At the far end of a linear axis's slide, a seal strip comes down from over the driver and has to be pressed back into its groove. Your part does that and closes the slide's tunnel. x is outward from the inner face of the slide's end wall, which is 3.2 thick; y from the screw; z from the base.

The tunnel's opening runs from y -7 at z 44.7, sloping to -3 at z 52.3, across to y 6.7, where a carriage of the slide's guide closes it. Behind the wall is a pocket 5.8 long, from y -13.4, with its roof at z 51.5 and its corners rounded to 2.2. A 2.2 tapping screw comes through the wall at y -8.7, z 48.5. Further in, a 3 mm slot in the roof reaches z 53.5 and x -23.3.

The strip, 12.7 x 1 at y -0.5, drops from z 52 at x -22.3 to z 42.5 at x 0.9 (its top) in two 16 mm bends with 38° between. Its groove is 12 wide at the mouth and 13.2 at the floor, in a profile whose top is at z 44. It slides at 500 mm/s, dry. Gaps must stay under 1 mm. 3,000 a year.

The strip rubs here all its life without grease, so the part is acetal, moulded in one piece.

Three features share the work. A nose fills the tunnel with 0.2 mm of play at its sides, bears on the roof and ends flush with the slide. An ear sits behind the end wall, where the tapping screw pulls it tight into a 1.7 mm pilot hole; the wall, not the screw, takes the strip's push outward. A tongue, 2 mm thick, follows the strip's curve from above and leads it down.

At the bottom a shoe, 11 mm wide, reaches into the 12 mm groove and runs 0.1 mm above the seated strip. Its outer edge rises 0.7 mm over 2 mm, so a strip that stands proud is taken in and not caught. The tongue's tip runs out into the roof slot; this matters on the mirrored cover at the drive end, where the end of a new strip would otherwise butt on it.

Elsewhere the cover clears the profile by 0.4 mm, inside the 1 mm limit. The thick places are cored from behind to avoid sink marks, and the sides have 0.6° of draft. Between the tongue and the tunnel's sloping wall the core stops short of the nose and leaves 4 mm of solid acetal, so a sink mark can still show on the end face there.

CAD program (build123d, mm):

```python
"""Far end cover."""

import math
from build123d import *

BREAK = 0.3  # the tongue starts this far above the shoe's sole, and the cores keep this far from its sides
PROFILE_H = 44
BAND_Y = -0.5
GROOVE_DEEP = 2.5
RAIL_Y = 21.7
CARRIAGE_W = 30
SLIDE_L = 100
SLIDE_Z0 = 44.7
SEAT_Y0 = RAIL_Y - CARRIAGE_W / 2  # the carriages' datum shoulder
TUNNEL_Y0, TUNNEL_Y1, TUNNEL_TOP = -7, -3, 52.3  # its sloping wall, from foot to roof
EAR_POCKET_TOP = 51.5
DRIVER_L = 49  # length of the driver, which the strip passes over
BRIDGE_TOP = 50.8
BAND_W, BAND_T = 12.7, 1  # a stock strip, half an inch wide; its edges lie under the groove's flanks
BAND_Z0 = PROFILE_H - GROOVE_DEEP
BAND_R, BAND_ANGLE, BAND_CREST, BAND_PLAY = 16, 38, DRIVER_L / 2, 0.2  # the wave
BAND_LIFT = BRIDGE_TOP + BAND_PLAY - BAND_Z0
BAND_RAMP = (BAND_LIFT - 2 * BAND_R * (1 - math.cos(math.radians(BAND_ANGLE)))) / math.sin(math.radians(BAND_ANGLE))
BAND_FOOT = BAND_CREST + 2 * BAND_R * math.sin(math.radians(BAND_ANGLE)) + BAND_RAMP * math.cos(math.radians(BAND_ANGLE))
COVER_L, COVER_NOSE, COVER_PLAY, COVER_WALL, CORE_R, DRAFT = 8.7, 3.2, 0.2, 1.6, 0.5, 0.6
COVER_X = SLIDE_L / 2 - COVER_NOSE
COVER_Z0 = PROFILE_H + 0.4  # runs clear of the profile's top, which is left as extruded
SHOE_W, SHOE_PLAY, SHOE_LEAD, SHOE_RISE = 11, 0.1, 2, 0.7
SHOE_Z = BAND_Z0 + BAND_T + SHOE_PLAY
TONGUE_T, TONGUE_X0, TONGUE_TOP, TONGUE_RUN_OUT = 2, 25, 53.4, 15  # its tip runs out into a slot in the slide's roof, so that a band's end can't butt on it
EAR_Y, EAR_TOP = -11.3, EAR_POCKET_TOP - 0.1  # the ear lies behind the slide's end wall
COVER_SCREW_AT = (-8.7, 48.5)
COVER_SCREW_D = 2.2
COVER_PILOT = 1.7


def face_at(point, normal):
    """A place on a face, with z pointing out of the part."""
    return Plane(point, z_dir=normal).location


def bore(d, depth, mouth=0.0, point=0):
    """The room of a hole that goes down from z = 0, with a chamfer at its mouth and a drill's point of that angle."""
    tip = d / 2 / math.tan(math.radians(point / 2)) if point else 0
    rim = [(d / 2 + mouth, 0), (d / 2, -mouth)] if mouth else [(d / 2, 0)]
    with BuildPart(mode=Mode.PRIVATE) as room:
        with BuildSketch(Plane.XZ):
            Polygon((0, 0), *rim, (d / 2, -depth), (0, -depth - tip), align=None)
        revolve(axis=Axis.Z)
    return room.part


def cut_holes(places, *rooms):
    """Takes these rooms out of the part that is being built, at each place."""
    for room in rooms:
        add([place * room for place in places], mode=Mode.SUBTRACT)


def nose_outline(inset=0.0):
    """The corners of an end cover's nose, which fills the slide's tunnel."""
    slope = (TUNNEL_Y1 - TUNNEL_Y0) / (TUNNEL_TOP - SLIDE_Z0)
    low, high, side = COVER_Z0 + inset, TUNNEL_TOP - inset, SEAT_Y0 - COVER_PLAY - inset
    foot, roof = (TUNNEL_Y0 + COVER_PLAY + inset + slope * (z - SLIDE_Z0) for z in (low, high))
    return (foot, low), (side, low), (side, high), (roof, high)


def band_line(above, first=0, last=0, end=SLIDE_L / 2):
    """The wave's middle line from the slide's middle out to x = end, shifted up by above; drawn in x, z. First and last: the slopes at which it runs out straight."""
    over, under, low = BAND_R + above, BAND_R - above, BAND_Z0 + BAND_T / 2
    crest, upper = (Vector(BAND_CREST, low + BAND_LIFT - BAND_R) + Vector(0, over).rotate(Axis.Z, -slope) for slope in (first, BAND_ANGLE))
    lower, foot = (Vector(BAND_FOOT, low + BAND_R) - Vector(0, under).rotate(Axis.Z, -slope) for slope in (BAND_ANGLE, last))
    with BuildLine(mode=Mode.PRIVATE) as line:
        Line((0, crest.Y + crest.X * math.tan(math.radians(first))), crest)
        RadiusArc(crest, upper, over)
        Line(upper, lower)
        RadiusArc(lower, foot, -under)
        Line(foot, (end, foot.Y - (end - foot.X) * math.tan(math.radians(last))))
    return line.wire()


def band_strip(low, high, **run_out):
    """The face between two such lines."""
    lines = band_line(low, **run_out), band_line(high, **run_out)
    with BuildSketch() as strip:
        with BuildLine():
            add(lines)
            Line(lines[0] @ 0, lines[1] @ 0)
            Line(lines[0] @ 1, lines[1] @ 1)
        make_face()
    return strip.sketch


end = 1

side, back, boss = SEAT_Y0 - COVER_PLAY, COVER_L - COVER_NOSE, COVER_SCREW_AT[0] + COVER_SCREW_D + 0.4
nose, core_z0 = nose_outline(), SHOE_Z + 2.8
shoe = [(BAND_Y - SHOE_W / 2, COVER_Z0), (BAND_Y - SHOE_W / 2, SHOE_Z), (BAND_Y + SHOE_W / 2, SHOE_Z), (BAND_Y + SHOE_W / 2, COVER_Z0)]
channel = band_strip(-BAND_LIFT, BAND_T / 2 + SHOE_PLAY, first=TONGUE_RUN_OUT)
with BuildPart() as cover:
    with BuildSketch(Plane.YZ):
        Polygon(nose[0], *shoe, *nose[1:], align=None)
    extrude(amount=COVER_NOSE, taper=DRAFT)
    with BuildSketch(Plane.YZ):
        Polygon((EAR_Y, COVER_Z0), *shoe, (side, COVER_Z0), (side, EAR_TOP), (EAR_Y, EAR_TOP), align=None)
    extrude(amount=-back, taper=DRAFT)
    with BuildSketch(Plane.YZ):  # the tongue
        with Locations((BAND_Y, TONGUE_TOP)):
            Rectangle(TONGUE_T, TONGUE_TOP - SHOE_Z - BREAK, align=(Align.CENTER, Align.MAX))
    extrude(amount=TONGUE_X0 - COVER_X, taper=DRAFT)
    with BuildSketch(Plane.XZ):  # the band's way under tongue and shoe, and the shoe's lead-in
        with Locations((-COVER_X, 0)):
            add(channel)
        Polygon((COVER_NOSE - SHOE_LEAD, SHOE_Z), (COVER_NOSE, SHOE_Z), (COVER_NOSE, SHOE_Z + SHOE_RISE), align=None)
    extrude(amount=BAND_W, both=True, mode=Mode.SUBTRACT)
    # cored from behind on both sides of the tongue: on the screw's side to 0.8 short of the slide's end wall, on the other side on into the nose
    beside = TONGUE_T / 2 + BREAK
    for y0, y1, floor in ((boss, BAND_Y - beside, -COVER_WALL / 2), (BAND_Y + beside, side - COVER_WALL, COVER_NOSE - COVER_WALL)):
        with BuildSketch(Plane.YZ.offset(-back)):
            with Locations((y0, core_z0)):
                RectangleRounded(y1 - y0, EAR_TOP - COVER_WALL - core_z0, 0.8, align=Align.MIN)
        extrude(amount=back + floor, taper=1, mode=Mode.SUBTRACT)
        fillet(cover.edges().filter_by_position(Axis.X, floor - 0.01, floor + 0.01).filter_by_position(Axis.Y, y0, y1).filter_by_position(Axis.Z, core_z0, EAR_TOP - COVER_WALL), CORE_R)
    cut_holes([face_at((0, *COVER_SCREW_AT), (1, 0, 0))], bore(COVER_PILOT, back))
    if end < 0:
        mirror(about=Plane.YZ, mode=Mode.REPLACE)

result = cover.part
```
